- In a crossed roller bearing, neighbouring rollers must not rub on each other. This part keeps two of them apart.
- Rollers are 8 mm in diameter and 7.8 mm long. Each one's axis is square to the next one's.
- Thirty-eight rollers share a 111 mm circle. Measured square to both axes, neighbouring roller centre lines can stand 9.135 mm apart on average.
- They run in a square channel, 8.01 mm across.
- The last roller goes in through the side after everything else, so the full train needs a few millimetres of slack. No part may tip over in that slack.
- It only pushes the next roller along, in grease. The bearing turns at up to 47.5 rpm, and the rollers go round at about half that.
- 114,000 a year.

Each side has to fit a roller lying a different way, so a 6 mm round body gets two saddles at right angles. Their radius is 4.05 mm, just over the roller's 4 mm, so the roller turns freely.

The waist between the saddles is 1.05 mm, which sets roller centres 4 + 1.05 + 4 = 9.05 mm apart. Over 38 places that leaves about 3.2 mm of slack: enough to push two spacers apart for the last roller. If all of it gathers at one spacer, the gap there is about 1.05 + 3.2 = 4.3 mm, still narrower than the 6 mm body, so a spacer can't topple. Held between its two rollers, the 6 mm body stays clear of the channel's 8.01 mm walls. Where the slack gathers, it can slide sideways and touch one, but only lightly and in grease.

PA6 slides well in grease and the load is small. At 114,000 a year it is injection moulded. The mould parts through the waist, and each half forms one open saddle, without slides.

CAD program (FreeCAD, mm):

```python
"""Spacer. Two saddles at right angles, one for each neighbouring roller."""

import FreeCAD as App
import Part
from FreeCAD import Vector

SPACER_D, SPACER_WAIST, SADDLE_R = 6, 1.05, 4.05  # leaves 3.2 of slack round the train: the last roller goes in, and no spacer can topple

spacer = Part.makeCylinder(SPACER_D / 2, SPACER_D, Vector(0, 0, -SPACER_D / 2))
spacer = spacer.cut(Part.makeCylinder(
    SADDLE_R, 2 * SPACER_D, Vector(-SPACER_D, 0, SADDLE_R + SPACER_WAIST / 2), Vector(1, 0, 0)))
spacer = spacer.cut(Part.makeCylinder(
    SADDLE_R, 2 * SPACER_D, Vector(0, SPACER_D, -SADDLE_R - SPACER_WAIST / 2), Vector(0, -1, 0)))

result = spacer.removeSplitter()
Part.show(result)
```
